The user locks a boom's angle by turning a round nut with a sliding cross bar, as on a vice. Design the bar. The datum is the nut's axis.

- Nut: 14 mm diameter, with a 5.2 mm cross hole.
- A plastic ball, 16 mm across, closes each end. Each has an M4 thread 6 mm deep, and its centre lies 7 mm beyond its flat.
- Pushed fully to one side, the bar must give 2 N m from a 40 N pull at the ball.
- A heavy hand may pull 150 N. The bar must not stay bent.
- It slides freely to either side, so that it can be swung past the boom.
- Visible, handled often, indoors.
- Yearly need: 200.

With one ball against the nut, the far ball's centre lies −7 + 53 + 7 = 53 mm from the axis if the bar is 53 mm between shoulders. That gives 2.1 N m at 40 N.

The nut's hole sets the diameter at 5 mm, so strength has to come from the steel. A 150 N pull acts 46 mm from the nut's face, and the stress is 32 × 150 × 46 / (π × 5³) = 560 MPa. Free-cutting steel would stay bent. 42CrMo4 bar, bought hardened and tempered, does not, and can still be turned.

Each end has an M4 spigot 5.4 mm long, just short of the ball's 6 mm, so the ball seats on the shoulder. The relief there is 2.95 mm thick but only 7 mm from the ball's centre: about 420 MPa at 150 N. Nothing else is machined. The bar is painted black, and the hole's 0.2 mm of play leaves room for the paint.

The model, in FreeCAD:

```python
"""Locking bar, along z from one shoulder. With that end's ball against the nut, the nut's axis crosses the bar at z = 7."""

import math
import FreeCAD as App
import Part
from FreeCAD import Vector

EDGE = 0.5
RELIEF_OUT = 1.5  # an outside relief is so many pitches narrower than its thread
PITCH = {2.5: 0.45, 3: 0.5, 4: 0.7, 5: 0.8, 6: 1, 8: 1.25}  # metric coarse
BAR_D = 5
BAR_L = 53
BAR_THREAD, BAR_END, BAR_RELIEF = 4, 5.4, 1.1


def barrel(d, z0, z1):
    """A round length about the z axis."""
    return Part.makeCylinder(d / 2, z1 - z0, Vector(0, 0, z0))


def threaded_spigot(d, pitch, shoulder, end, relief):
    """An outside thread with its relief at the shoulder."""
    neck = shoulder + math.copysign(relief, end - shoulder)
    return barrel(d - RELIEF_OUT * pitch, *sorted((shoulder, neck))).fuse(
        barrel(d, *sorted((neck, end))))


def rims(part, *circles):
    """The circular edges about the z axis with these (diameter, z)."""
    return [e for e in part.Edges if isinstance(e.Curve, Part.Circle) for d, z in circles
            if abs(e.Curve.Radius - d / 2) < 1e-3 and (e.Curve.Center - Vector(0, 0, z)).Length < 1e-3]


bar = barrel(BAR_D, 0, BAR_L).multiFuse([
    threaded_spigot(BAR_THREAD, PITCH[BAR_THREAD], 0, -BAR_END, BAR_RELIEF),
    threaded_spigot(BAR_THREAD, PITCH[BAR_THREAD], BAR_L, BAR_L + BAR_END, BAR_RELIEF),
]).removeSplitter()
bar = bar.makeChamfer(EDGE, rims(bar, (BAR_THREAD, -BAR_END), (BAR_THREAD, BAR_L + BAR_END)))

result = bar
Part.show(result)
```
